Below a delivery robot's bumper, a dark rim is to close the gap toward the floor and hide the casters; it may be kicked and mopped, and must stay 15 mm clear of the floor. It hangs under a steel plate of 218 mm radius whose underside is at z = 42, counted from the floor, on six stepped screws at radius 208 and at 0, ±45, ±135 and 180 degrees from the front, each with a shoulder 6 mm across and 3.5 mm high and a 13 mm head. From 65 to 115 degrees on each side the plate is cut away for the wheels. Casters swing out to radius 215, the bumper's lower edge, 222 mm in inner radius, slides 3.2 mm each way, fore and aft, above z = 38, the temperature may differ by 20 °C from that at assembly, and 2,000 rims are needed a year.

Kicks call for a plastic that gives and comes back, so I mould the rim in black polypropylene as one closed ring. It is 220 mm in outer radius and 16.5 mm high, from z = 21 to 37.5, just under the bumper. The wall is 2.6 to 2.8 mm thick, and its inside stays 2 mm off the casters.

Six ears, 16 mm wide, reach in under the plate. The heads are to hold them without clamping, so the ears are 3.3 mm thick, with their undersides at z = 38.7. That leaves 0.2 mm of play on the screws' 3.5 mm shoulders; an ear of the full 3.5 mm, moulded 0.1 mm too thick, would be clamped and couldn't slide. Each ear's root runs 4 mm down the wall to stiffen it.

Polypropylene moves more than steel: 208 mm × 0.00011 × 20 °C = 0.46 mm. The holes are 7 mm on 6 mm shoulders, which gives 0.5 mm each way. Wall, ears and holes have draft, so the ring leaves a simple two-part tool.

The part in build123d (millimetres):

```python
"""Lower rim. The dark rim under the bumper, stiff enough to span the wheels without an ear."""

import math
from build123d import *

def sin(angle):
    return math.sin(math.radians(angle))


def cos(angle):
    return math.cos(math.radians(angle))


def tan(angle):
    return math.tan(math.radians(angle))


def around(r, *bearings):
    """Points at a radius and at bearings."""
    return [(r * sin(a), -r * cos(a)) for a in bearings]


DRAFT = 1.0
RIM_R, RIM_Z0, RIM_Z1 = 220, 21, 37.5
RIM_TAPER = 0.2  # draft
FLOOR_Z, FLOOR_R = 42, 218
EDGE_SCREW_R = 208
EDGE_STEP = (6, 3.5)
LUG_Z = FLOOR_Z - EDGE_STEP[1]
RIM_EARS = (-45, 0, 45, 135, 180, 225)
RIM_EAR_W, RIM_HOLE = 16, 7  # the holes let the rim shrink and grow against the steel plate
RIM_PLAY = 0.2  # of the ears between plate and screw heads, so that they can slide
CUT = Mode.SUBTRACT


def drafted(points, d, z0, z1, mode=Mode.ADD, plane=Plane.XY, draft=DRAFT):
    """Bosses or cored holes: d across at z0, widening toward z1."""
    radii = (d / 2, d / 2 + abs(z1 - z0) * tan(draft))
    with Locations(*[plane.location * Pos(x, y, (z0 + z1) / 2) for x, y in points]):
        Cone(*(radii if z1 > z0 else radii[::-1]), abs(z1 - z0), mode=mode)


def polygon(points, mode=Mode.ADD):
    """A polygon in the open sketch, whichever way round its points run."""
    points = list(points)
    area = sum(a[0] * b[1] - b[0] * a[1] for a, b in zip(points, points[1:] + points[:1]))
    Polygon(*(points if area > 0 else points[::-1]), align=None, mode=mode)


def section(points):
    """A half section (radius, height) to revolve about Z."""
    with BuildSketch(Plane.XZ) as sketch:
        polygon(points)
    return sketch.sketch


def arc(sketch, first, last, mode=Mode.ADD):
    """Revolves a half section from one bearing to another."""
    revolve(sketch.rotate(Axis.Z, first - 90), Axis.Z, last - first, mode=mode)


tip, out, root = EDGE_SCREW_R - 7, FLOOR_R, LUG_Z - 6  # the ears leave the bumper its travel
under = LUG_Z + RIM_PLAY
with BuildPart() as ear:
    arc(section([(tip + RIM_TAPER, FLOOR_Z), (tip, under), (out - 3, under), (out - 0.5, root), (out, root), (out - RIM_TAPER, FLOOR_Z)]), -3, 3)
    with BuildSketch(Plane.XZ):
        side = [(RIM_EAR_W / 2 - RIM_TAPER, root), (RIM_EAR_W / 2, RIM_Z1), (RIM_EAR_W / 2 - RIM_TAPER, FLOOR_Z)]
        polygon(side + [(-x, z) for x, z in side[::-1]])
    extrude(amount=RIM_R, mode=Mode.INTERSECT)
with BuildPart() as part:
    revolve(section([(RIM_R - 2.6, RIM_Z0), (RIM_R, RIM_Z0), (RIM_R - RIM_TAPER, RIM_Z1), (RIM_R - 3, RIM_Z1)]), Axis.Z)
    with Locations(*[Rot(0, 0, a) for a in RIM_EARS]):
        add(ear.part)
    drafted(around(EDGE_SCREW_R, *RIM_EARS), RIM_HOLE, under, FLOOR_Z, CUT)

result = part.part
```
